An arm of a camera stabiliser slides through a clamp for balancing. A loop of wire lies in a pocket under the arm, and this part keeps it there. Distances are from the arm's tip; depths from its outer face.
- Rebate for the part: 14.4 mm wide at the face, 14.3 at its floor, 1.3 deep, from 1.2 to 100.3.
- The pocket below is 11.4 mm wide and starts at 6.5. Before that the arm is solid and may be cut or drilled.
- The wires, a bundle 2.2 mm thick, come through on the centre line. As the arm slides, they cross anywhere from 9 to 86.
- The outer face slides over a flat motor bell, so nothing may stand proud.
- The tip is exposed, and fingers will pick at that end.
- It should come off for repair.
- 20,000 a year.

This is a strip with a long slot: 14.0 mm wide, 98.6 long and 1.1 thick, moulded in PC-ABS. It lies 0.1 mm below the arm's face, so that it never rubs on the bell. The tape that holds it is 0.1 mm thick and takes up the rest of the rebate's 1.3 mm: on this tape, a strip 1.2 mm thick would lie level with the arm's face. The pad at the screw has no tape under it, and stands on the arm itself.

The slot is 2.8 mm wide and runs from 7.6 to 89, which covers the wires' whole path. It widens by 2° a side, for the mould.

Adhesive tape on the two ledges beside the pocket holds the strip and lets it be peeled off. The ledges are about 1.5 mm wide each, and the strip covers 1.3 of that. Tape alone would lift at the exposed tip, so an M2 countersunk screw holds that end, at 4.3, in the solid part of the arm. Its countersink is 1.2 mm deep and would go right through the strip. There a pad of 7 × 4.8 mm makes it 2.1 mm thick, and the arm is cut deeper to take it.

The part in build123d (millimetres):

```python
"""Roll rail cover. x runs along the arm, whose tip lies at x = -40; z is the depth from the arm's outer face."""

import math
from collections import namedtuple
from functools import cache
from build123d import *

sin, cos, tan = (lambda a, f=f: f(math.radians(a)) for f in (math.sin, math.cos, math.tan))
PAN_POSE, PAN_Z = 6, 142.5
PAN_LIFT = 6.5                          # the pan motor's bearings stand this much further apart
TILT_X, TILT_Y, TILT_Z = 133, 34, 319   # seat of the tilt stator
ROLL_RISE, ROLL_BACK = 20, 169          # slope of the roll axis; its stator's seat lies this far behind the tilt axis
QUARTER = 6.35                          # 1/4-20 UNC
PITCH = {2: 0.4, 2.5: 0.45, 3: 0.5, 4: 0.7, 6: 1, QUARTER: 1.27}
TAP_DRILL = {2: 1.6, 2.5: 2.05, 3: 2.5, 4: 3.3, 6: 5, QUARTER: 5.1}
CLEAR = {2: 2.2, 2.5: 2.7, 3: 3.4, 4: 4.5, 6: 6.6}
SINK = {2: 4.6, 2.5: 5.7, 6: 13.6}      # countersinks for ISO 10642
BELL_TOP = 20
NECK_BACK = -13
NECK_STEP = (44, 53)
CHANNEL_DEEP = 7.5
REBATE_W = 14.4
REBATE_DEEP = 1.3
TAPE_T = 0.1                            # adhesive tape between the rebate's floor and the cover
WIRE_SLOT = 2.8
RAIL_REBATE, RAIL_SCREW = 1.2, 4.3      # from a rail's tip: its cover, and the screw of the roll rail's cover
PAN_POCKET, ROLL_POCKET = 2, 6.5        # likewise the slack pocket
RAIL_PAD_W, RAIL_PAD_DEEP = 8, 2.2
GROOVE_WALLS, PAN_GROOVE_WALLS = (3, 3), (1.5, -1)   # between a rail's tip and its grooves; the pan rail's left groove runs out
PAN_ARM_TIP, PAN_ARM_BEND, PAN_GROOVE_END = 34, 33, 50
ROLL_ARM_TIP, ROLL_ARM_KNEE, ROLL_ARM_CORNER, ROLL_GROOVE_END = 40, (68, 25), (97, 24), 52
ARM_PULL, ARM_RAMP = 25, 29            # the die opens this far off the motor's axis; pockets end in ramps
GIB_L = 12
Bore = namedtuple("Bore", "kind at way d depth sink", defaults=[0])  # kind: drill, ream, tap (blind) or tap through
UP = (0, 0, 1)


def path(points, plane=Plane.XY, closed=False):
    """Lines through points (u, v); a third number rounds that corner."""
    at = [Vector(p[0], p[1]) for p in points]
    stops = []
    for k, p in enumerate(points):
        if len(p) < 3:
            stops.append([at[k]])
            continue
        a, b = (at[k - 1] - at[k]).normalized(), (at[(k + 1) % len(at)] - at[k]).normalized()
        half = a.get_angle(b) / 2
        stops.append([at[k] + a * (p[2] / tan(half)), at[k] + (a + b).normalized() * (p[2] / sin(half) - p[2]), at[k] + b * (p[2] / tan(half))])
    stops = [[plane.from_local_coords(q) for q in stop] for stop in stops]
    edges = []
    for k, stop in enumerate(stops):
        edges += [Edge.make_three_point_arc(*stop)] if len(stop) == 3 else []
        following = stops[(k + 1) % len(stops)][0]
        if (closed or k + 1 < len(stops)) and (following - stop[-1]).length > 1e-6:
            edges.append(Edge.make_line(stop[-1], following))
    return edges


def shape(points, plane=Plane.XY):
    """A face with that outline, looking along the plane's normal."""
    turn = sum(a[0] * b[1] - a[1] * b[0] for a, b in zip(points, [*points[1:], points[0]]))
    return Face(Wire(path(points if turn > 0 else points[::-1], plane, True)))


def panel(u0, u1, v0, v1, r=0, plane=Plane.XY):
    return shape([(u, v, r)[:3 if r else 2] for u, v in ((u0, v0), (u1, v0), (u1, v1), (u0, v1))], plane)


def both_sides(half):
    """An outline from its half at u >= 0."""
    return [*half, *((-p[0], *p[1:]) for p in half[::-1] if p[0])]


def level(z):
    return Plane.XY.offset(z)


def prism(face, length, draft=0):
    """The face drawn out along its normal, or against it; with draft it narrows as it goes."""
    face = face if length > 0 else -face
    way = face.normal_at() * abs(length)
    return Solid.extrude_taper(face, way, draft) if draft else Solid.extrude(face, way)


def turned(points, at=Location()):
    """An outline in radius and z, revolved."""
    return at * Solid.revolve(shape(points, Plane.XZ), 360, Axis.Z)


def facing(at, way, x=None):
    return (Plane(at, x_dir=x, z_dir=way) if x else Plane(at, z_dir=way)).location


def sunk(at, way, thread, depth):
    return Bore("drill", at, way, CLEAR[thread], depth, SINK[thread])


def drill(bores):
    """Cuts the holes into the piece being built. Threads stand at their major diameter; blind ones keep the tap drill's lead."""
    cutters = []
    for b in bores:
        r = b.d / 2
        mouth = [(0, -0.3), (b.sink / 2, -0.3), (b.sink / 2, 0), (r, b.sink / 2 - r)] if b.sink else [(0, -0.3), (r, -0.3)]
        foot = [(r, b.depth), (0, b.depth)]
        if b.kind == "tap":
            core, deep = TAP_DRILL[b.d] / 2, b.depth + 2 * PITCH[b.d]
            foot = [(r, b.depth), (core, b.depth), (core, deep), (0, deep + 0.6 * core)]
        cutters.append(turned(mouth + foot, facing(b.at, b.way)))
    add(cutters, mode=Mode.SUBTRACT)


HEAD = Rot(0, 0, PAN_POSE)
ROLL_PLANE = HEAD * Pos(0, TILT_Y, TILT_Z) * Rot(ROLL_RISE, 0, 0)
PAN_SEAT = Pos(0, 0, PAN_Z)
PAN = HEAD * PAN_SEAT * Pos(0, 0, PAN_LIFT)
ROLL = ROLL_PLANE * facing((0, -ROLL_BACK, 0), (0, 1, 0), UP)
TILT_SEAT = ROLL_PLANE * facing((TILT_X, 0, 0), (-1, 0, 0), (0, 1, 0))
PAN_KNEE = (PAN_Z + PAN_LIFT + BELL_TOP - TILT_Z + (ROLL_BACK - NECK_BACK) * sin(ROLL_RISE)) / cos(ROLL_RISE)
PAN_RAIL = ROLL.inverse() * PAN * Pos(0, 0, BELL_TOP) * Rot(0, 0, -90)
ROLL_RAIL = TILT_SEAT.inverse() * ROLL * Pos(0, 0, BELL_TOP) * Rot(0, 0, 90)


def on_rail(rail, x, z=0):
    spot = (rail * Pos(x, 0, z)).position
    return spot.X, spot.Z


PAN_LINE = [(-NECK_STEP[0], NECK_BACK), (PAN_KNEE, NECK_BACK, PAN_ARM_BEND), on_rail(PAN_RAIL, -PAN_ARM_TIP)]
ROLL_LINE = [(-NECK_STEP[0], NECK_BACK), (-ROLL_ARM_KNEE[0], NECK_BACK, ROLL_ARM_KNEE[1]),
             (*on_rail(ROLL_RAIL, ROLL_ARM_CORNER[0]), ROLL_ARM_CORNER[1]), on_rail(ROLL_RAIL, -ROLL_ARM_TIP)]
Rail = namedtuple("Rail", "frame tip end chevrons walls", defaults=[(), GROOVE_WALLS])
Arm = namedtuple("Arm", "line rail pocket")
ARMS = {"pan": Arm(PAN_LINE, Rail(PAN_RAIL, PAN_ARM_TIP, PAN_GROOVE_END, (55, 66, 77), PAN_GROOVE_WALLS), PAN_POCKET),
        "roll": Arm(ROLL_LINE, Rail(ROLL_RAIL, ROLL_ARM_TIP, ROLL_GROOVE_END, (54, 65, 77)), ROLL_POCKET)}


def rail_travel(rail):
    """Toward the bend, until the gib meets an end of its groove."""
    return GIB_L / 2 - rail.end, rail.tip - rail.walls[0] - GIB_L / 2


def along(line, half):
    """A section, given by its half (y, depth from the outer face), carried along an arm's line."""
    parts = []
    for edge in path(line, Plane.XZ):
        way = edge.tangent_at(0)
        inward = Vector(0, 1, 0).cross(way)
        face = shape(both_sides(half), Plane(edge.position_at(0), x_dir=(0, 1, 0), z_dir=Vector(0, 1, 0).cross(inward)))
        if edge.geom_type == GeomType.LINE:
            parts.append(Solid.extrude(face, way * edge.length))
        else:
            parts.append(Solid.revolve(face, math.degrees(edge.length / edge.radius), Axis(edge.arc_center, way.cross(edge.arc_center - edge.position_at(0)))))
    return parts[0].fuse(*parts[1:]).clean()


def rail_slant(rail):
    """How far the ramp at a pocket's end leans along a rail, for each millimetre of depth: 4 degrees more than the die's pull."""
    pull = (rail.inverse() * Pos(sin(ARM_PULL), 0, cos(ARM_PULL))).position - rail.inverse().position
    return tan(math.degrees(math.atan2(-pull.X, pull.Z)) + ARM_RAMP - ARM_PULL)


def web_at(rail, end):
    """Where the web between the rail's slack pocket and the wire channel meets the outer face."""
    return end + (CHANNEL_DEEP - 3) * rail_slant(rail)


def rail_screws(name):
    """Where a screw holds the rail's cover."""
    return [RAIL_SCREW - ROLL_ARM_TIP] if name == "roll" else []


COVER_UNDER = REBATE_DEEP - TAPE_T      # the cover's underside, which lies on the tape
COVER_SECTION = [(REBATE_W / 2 - 0.2, 0.1), (REBATE_W / 2 - 0.3, COVER_UNDER)]


def wire_slot(start, end):
    """The wires from the clamp's middle run in it as the rail slides."""
    return prism(panel(start, end - 3, -WIRE_SLOT / 2, WIRE_SLOT / 2, WIRE_SLOT / 2 - 0.05, level(REBATE_DEEP + 0.1)), -REBATE_DEEP - 0.1, -2)


def rail_cover_bores(name):
    return [sunk((x, 0, COVER_SECTION[0][1]), UP, 2, RAIL_PAD_DEEP) for x in rail_screws(name)]


@cache
def rail_cover_moulding(name):
    """Keeps the slack loop in its pocket."""
    _, (rail, tip, end, *_), slack_from = ARMS[name]
    with BuildPart() as cover:
        add(along([(web_at(rail, end) - REBATE_DEEP * rail_slant(rail) - 0.3, 0), (RAIL_REBATE + 0.2 - tip, 0)], COVER_SECTION))
        if rail_screws(name):
            pad = panel(RAIL_REBATE + 0.5 - tip, slack_from - tip, 0.5 - RAIL_PAD_W / 2, RAIL_PAD_W / 2 - 0.5, 1, level(COVER_UNDER))
            add(prism(pad, RAIL_PAD_DEEP - COVER_UNDER, 3))  # stands on the arm, without tape
        add(wire_slot(-rail_travel(ARMS[name].rail)[1] - WIRE_SLOT / 2, end), mode=Mode.SUBTRACT)
    return cover.part


casting = rail_cover_moulding("roll")
bores = rail_cover_bores("roll")

with BuildPart() as piece:
    add(casting)
    drill(bores)

result = piece.part
```
